This plate is the back of a belt case on a brush head, and it also carries the upper shaft's bearing. Origin: the roller's axis, with x toward the upper shaft at 222.5 mm.

- Origin: a 48 mm spigot passes through, with M6 screws at 31.5 mm radius, at 95 and 275 degrees.
- x = 75: one M6 screw to the head.
- x = 167.5 and 257.5: M5 screws that hold the case.
- x = 222.5: a 12 mm shaft, and a flange bearing on the plate's side away from the belt. Its two M6 bolts, at y = ±24, have 6 mm square necks up to 3 mm long, and only the nuts can be reached. The bearing must slide 2 mm either way along x to tension the belt.

The case wall's inner face runs at 48.5 mm radius round both axes. The belt pulls 525 N. Water gets in and must get out. 300 a year.

All the interfaces lie in one plane, so a flat laser-cut plate does it, in 5052-H32 with a powder coat. The thickness follows from the bolts: their necks reach 3 mm deep, and a 4 mm plate ends them inside, clear of the sliding bearing.

The bearing's holes are slots, 10.6 × 6.6 mm along x. They give the 2 mm of travel each way, and their flat sides stop the square necks from turning while the nuts are tightened. The shaft's hole is 22 mm, which leaves 3 mm of air at the end of that travel.

A 48.3 mm hole fits over the spigot, and so places the plate on the roller's axis. The outline follows the case wall at 47.7 mm radius. The 0.8 mm gap all round drains the case, so it needs no drain holes.

The part in CadQuery (millimetres):

```python
"""Case back."""

import math
import cadquery as cq

CLEAR = {3: 3.4, 4: 4.5, 5: 5.5, 6: 6.6, 8: 9, 10: 11}
THIN = 1.5
PLATE = 4
OVAL_BOLTS = 63
OVAL_ANGLE = 45
OVAL_SPIGOT_D = 48
BELT_C, CASE_ANGLE = 222.5, 40  # HTD 5M belt, 565 long, on two pulleys of 24 teeth
CASE_R = 50
CASE_TIE = 75
CASE_POSTS = (BELT_C - 55, BELT_C + 35)
UNIT_BOLTS = 48
BELT_TAKE_UP = 2


def polar(radius, degrees):
    return radius * math.cos(math.radians(degrees)), radius * math.sin(math.radians(degrees))


UNIT_HOLES = [(0, s * UNIT_BOLTS / 2) for s in (-1, 1)]


def case_outline(radius):
    """The brush's axis is the origin, the cross shaft lies at +x."""
    return cq.Workplane("XY").pushPoints([(BELT_C / 2, 0)]).slot2D(BELT_C + 2 * radius, 2 * radius)


def make_case_back():
    back = (
        case_outline(CASE_R - THIN - 0.8)  # the gap to the rim drains the case
        .extrude(PLATE)
        .faces(">Z")
        .workplane(origin=(0, 0, 0))
        .pushPoints([(0, 0)])
        .hole(OVAL_SPIGOT_D + 0.3)
        .pushPoints([polar(s * OVAL_BOLTS / 2, 180 - CASE_ANGLE - OVAL_ANGLE) for s in (-1, 1)] + [(CASE_TIE, 0)])
        .hole(CLEAR[6])
        .pushPoints([(x, 0) for x in CASE_POSTS])
        .hole(CLEAR[5])
        .pushPoints([(BELT_C, 0)])
        .hole(22)
    )
    # the flange bearing slides to tension the belt; the slots keep its bolts from turning
    slots = (
        cq.Workplane("XY")
        .pushPoints([(BELT_C + x, y) for x, y in UNIT_HOLES])
        .rect(2 * BELT_TAKE_UP + CLEAR[6], CLEAR[6])
        .extrude(PLATE)
        .edges("|Z")
        .fillet(0.5)
    )
    return back.cut(slots)


result = make_case_back()
```
